A servo motor's holding brake clamps a steel disc between two steel plates. This part gives one side of the disc its friction.
- Disc: 59 mm diameter, 2.5 mm thick, with a toothed hole of 22.2 mm.
- Space between the plates when clamped: 5.5 mm, for the disc and a lining on each side.
- Clamping force: 402 N.
- Each side must hold 2.5 N m, even when friction has dropped by 30 %.
- Fixed sleeves stand round the disc, 30 mm from the axis at their nearest.
- Duty: holding, with rare emergency stops from 6,000 rpm. The brake's gap may grow by 0.2 mm before it is reset.
- Two are needed for each of 5,000 motors a year.

Torque grows with radius, not with area, so the lining is a narrow ring at the disc's rim: 49 to 59 mm diameter, with a mean radius of 27 mm. At a friction value of 0.4 it holds 402 × 0.4 × 0.027 = 4.3 N m. With 0.28 it still holds 3.0 N m.

The pressure is 402 N / 814 mm² = 0.49 MPa, which is mild for a fibre-filled phenolic friction compound. Compression moulding suits the compound and a plain ring. The sides lean by 0.1 mm to release from the mould.

Thickness is 1.5 mm, half of what the disc leaves between the plates. Wear of 0.1 mm a side uses up little of it.

The wide face is bonded to the disc. At full torque the glue sees 161 N over 848 mm², or 0.19 MPa, so no rivets interrupt the friction face.

CAD program (CadQuery, mm):

```python
"""Brake lining."""

import cadquery as cq

DISC_D = 59
LINING_BORE = 49
LINING_T = 1.5


def half_section(*points):
    """Half of a round piece's section, as (radius, z) corners."""
    return cq.Workplane("XZ").polyline(points).close()


def make_brake_lining():
    return half_section(
        (LINING_BORE / 2, 0),
        (DISC_D / 2, 0),
        (DISC_D / 2 - 0.1, LINING_T),
        (LINING_BORE / 2 + 0.1, LINING_T),
    ).revolve(360, (0, 0, 0), (0, 1, 0))


result = make_brake_lining()
```
